This is the outer face of a delivery robot's powered door. Datum: robot's axis and floor, front -y, in mm.

- Outside continues the body surface (supplied): y -212 at z 395, -179 at z 638, -181 at z 830.
- Opening: x ±158, 1.3 wider a side at the foot; sill z 364.5. Top edge: z 851.5 outside x ±126, 866.5 at ±64, 850.5 at ±52, 857 at the middle.
- Hinge strap and striker, front face y -147.1: screws at x -98, z 460, 570, 690, 815; x 15, 98, 122, z 822.
- Inner panel, face y -144.6: screws at x 125, z 470, 680.
- Light band: 28 high at z 638, 56 at the rounded middle; wire at x -134.
- Shut, it rests on a stop: x 70 to 90, y -178.1, z 852 to 855.
- Pull at the free edge: 60 N. No visible screws.
- 3,000 a year.

A curved, visible face with fixings only behind it calls for a moulding: ABS, 3 mm thick. It is 311 mm wide, which leaves 2.5 mm at each side and more at the foot, where the opening widens. The gap to the sill is 1.5 mm.

Nine bosses reach back from the skin to the strap, striker and panel, and take 4.2 mm thread-forming screws from inside. Their cores run 1 mm into the wall, and each root has a groove round it in the skin's inside, 1 mm deep and 2 mm wide, to keep sink marks off the outside. At the root the boss walls are 2.6 to 2.8 mm thick, where 60% of the skin, 1.8 mm, is the usual limit; with cores only 0.5 mm into the wall and no groove, the plastic there would be about 3.5 mm thick. Deeper cores and grooves bring the spot down to about 3 mm, the same as the skin. Draft of 0.6 degrees lets these long bosses leave the mould.

The top edge follows the cover above it and rises to about 864 mm beside the middle notch. There the skin's inside covers the stop and rests on it directly, without an added part. A recess 0.8 mm deep seats the light band, and an 8 mm hole passes its wire.

The part in build123d (millimetres):

```python
"""Door skin."""

import math
from functools import cache
from build123d import *

SIDES = (-1, 1)
Y = Vector(0, 1, 0)
Z = Vector(0, 0, 1)
CUT = Mode.SUBTRACT
FAR = 400  # beyond every cover
WALL, THIN_WALL = 3, 2.5  # mouldings
DRAFT = 0.6  # on ribs, tabs and bores
PILOT = {2.9: 2.4, 4.2: 3.5}  # for thread-forming screws


def tan(angle):
    return math.tan(math.radians(angle))


BODY_ROWS = [
    (340, 229, 230, 229, 2, 2),
    (395, 217, 212, 220, 2.5, 2.3),
    (455, 204, 195, 211, 3.5, 3),
    (515, 191, 185, 204, 5.2, 4.1),
    (575, 182, 180, 198, 7.2, 5.5),
    (638, 177, 179, 196, 8.5, 6.5),
    (700, 178, 179, 199, 8.6, 6.7),
    (765, 182, 180, 204, 8.3, 6.7),
    (830, 187, 181, 210, 8, 6.7),
    (895, 191, 182, 217, 7.7, 6.7),
    (960, 196, 183, 224, 7.5, 6.7),
]
WAIST = 5  # the row of the belt
BELT_Z = BODY_ROWS[WAIST][0]
BELT_H = 28
BELT_SEAT = 0.8
BUCKLE_W = 106
BUCKLE_H = 62
LEAD_HOLE = 8
DOOR_W = 311
DOOR_Z = 366
DOOR_R = 8
DOOR_TOP = [(DOOR_W / 2, 848.5, 6), (124, 850), (66, 864, 3), (54, 847, 6), (0, 855, 60)]  # its ends run level to pass under the shoulder
ARM_T = 2.5
LINER_Y = (-138, 172)
ARM_X = (-120, -76)
RAIL_X = 25
PANEL_Y = LINER_Y[0] - 4.1
ARM_Y = PANEL_Y - THIN_WALL
ARM_SCREWS = [*((sum(ARM_X) / 2, z) for z in (460, 570, 690, 815)), (RAIL_X - 10, 822)]
LATCH_AT = (110, -161)
STRIKER_SCREWS = [(LATCH_AT[0] + side * 12, 822) for side in SIDES]
PANEL_SCREWS = [(125, 470), (125, 680)]
DOOR_LEAD_X = -134
ROOT_WALL = 2  # left of the skin under the bosses' cores and in the grooves round their roots


def at_y(y):
    return Plane.XZ.offset(-y)


def outline(points):
    """A face through corners (u, v) or (u, v, radius)."""
    turn = sum(a[0] * b[1] - b[0] * a[1] for a, b in zip(points, [*points[1:], points[0]]))
    points = points if turn > 0 else points[::-1]
    face = Face(Wire.make_polygon([(p[0], p[1], 0) for p in points]))
    for u, v, radius in (p for p in points if len(p) == 3):
        face = face.fillet_2d(radius, [face.vertices().sort_by_distance((u, v, 0))[0]])
    return face


def symmetric(half):
    """A face from the corners of its right half."""
    return outline([*half, *((-p[0], *p[1:]) for p in half[::-1] if p[0])])


def prism(face, plane, start, end):
    return Solid.extrude(plane(start) * face, plane(end).origin - plane(start).origin)


def rod(at, way, d, length, draft=0):
    """A pin, boss or hole that starts at a point; with draft it widens along its way."""
    plane = Plane(at, z_dir=way)
    return Solid.make_cone(d / 2, d / 2 + length * tan(draft), length, plane) if draft else Solid.make_cylinder(d / 2, length, plane)


TURNS = [math.pi / 2 + u + 0.13 * math.sin(4 * u) for u in (math.tau * k / 48 for k in range(48))]  # closer at the corners


def on_section(row, turn):
    z, half, front, back, full_front, full_back = row
    c, s = math.cos(turn), math.sin(turn)
    deep, full = (back, full_back) if s > 0 else (front, full_front)
    reach = (abs(c / half) ** full + abs(s / deep) ** full) ** (-1 / full)
    return Vector(reach * c, reach * s, z)


def outward(row, turn):
    return (on_section(row, turn + 0.001) - on_section(row, turn - 0.001)).cross(Z).normalized()


def loop(points):
    return Wire([Edge.make_spline(points, periodic=True, parameters=list(range(len(points) + 1)))])


def body_ring(k, inset):
    below, row, above = BODY_ROWS[max(k - 1, 0)], BODY_ROWS[k], BODY_ROWS[min(k + 1, len(BODY_ROWS) - 1)]
    points = []
    for turn in TURNS:
        out, rise = outward(row, turn), on_section(above, turn) - on_section(below, turn)
        points.append(on_section(row, turn) - out * (inset * math.hypot(1, rise.dot(out) / rise.Z)))
    return loop(points)


@cache
def body(inset=0):
    return Solid.make_loft([body_ring(k, inset) for k in range(len(BODY_ROWS))])


@cache
def belt(inset):
    return Solid.extrude(Pos(0, 0, -80) * Face(body_ring(WAIST, inset)), Z * 160)


def pilot(at, way, screw, depth):
    """The cored hole for a thread-forming screw."""
    return rod(at, way, PILOT[screw], depth, -DRAFT)


def door_way():
    return prism(symmetric([(DOOR_W / 2, DOOR_Z, DOOR_R), *DOOR_TOP]), at_y, -FAR, -100)


def door_band(more=0, ends=0):
    """The belt across the door, which widens into the buckle."""
    half, high, tip = DOOR_W / 2 + ends, BELT_H / 2 + more, BUCKLE_H / 2 + more
    return prism(symmetric([(0, BELT_Z - tip, 60), (BUCKLE_W / 2, BELT_Z - high, 30), (half, BELT_Z - high), (half, BELT_Z + high), (BUCKLE_W / 2, BELT_Z + high, 30), (0, BELT_Z + tip, 60)]), at_y, -FAR, -100)


bosses = [(x, ARM_Y - ARM_T, z) for x, z in ARM_SCREWS + STRIKER_SCREWS] + [(x, ARM_Y, z) for x, z in PANEL_SCREWS]
with BuildPart() as skin:
    add(door_way() & body())
    add(body(WALL), mode=CUT)
    add(door_band(0.2, 2) - belt(BELT_SEAT), mode=CUT)
    add([rod(at, -Y, 12.8, 70, -DRAFT) & body(ROOT_WALL) for at in bosses], mode=CUT)  # each boss leaves a groove 2 wide in this, against sink marks
    add([rod(at, -Y, 7.4, 70, DRAFT) & body(WALL / 2) for at in bosses])
    add([pilot(at, -Y, 4.2, 70) & body(ROOT_WALL) for at in bosses], mode=CUT)
    add(rod((DOOR_LEAD_X, 0, BELT_Z), -Y, LEAD_HOLE, FAR), mode=CUT)

result = skin.part
```
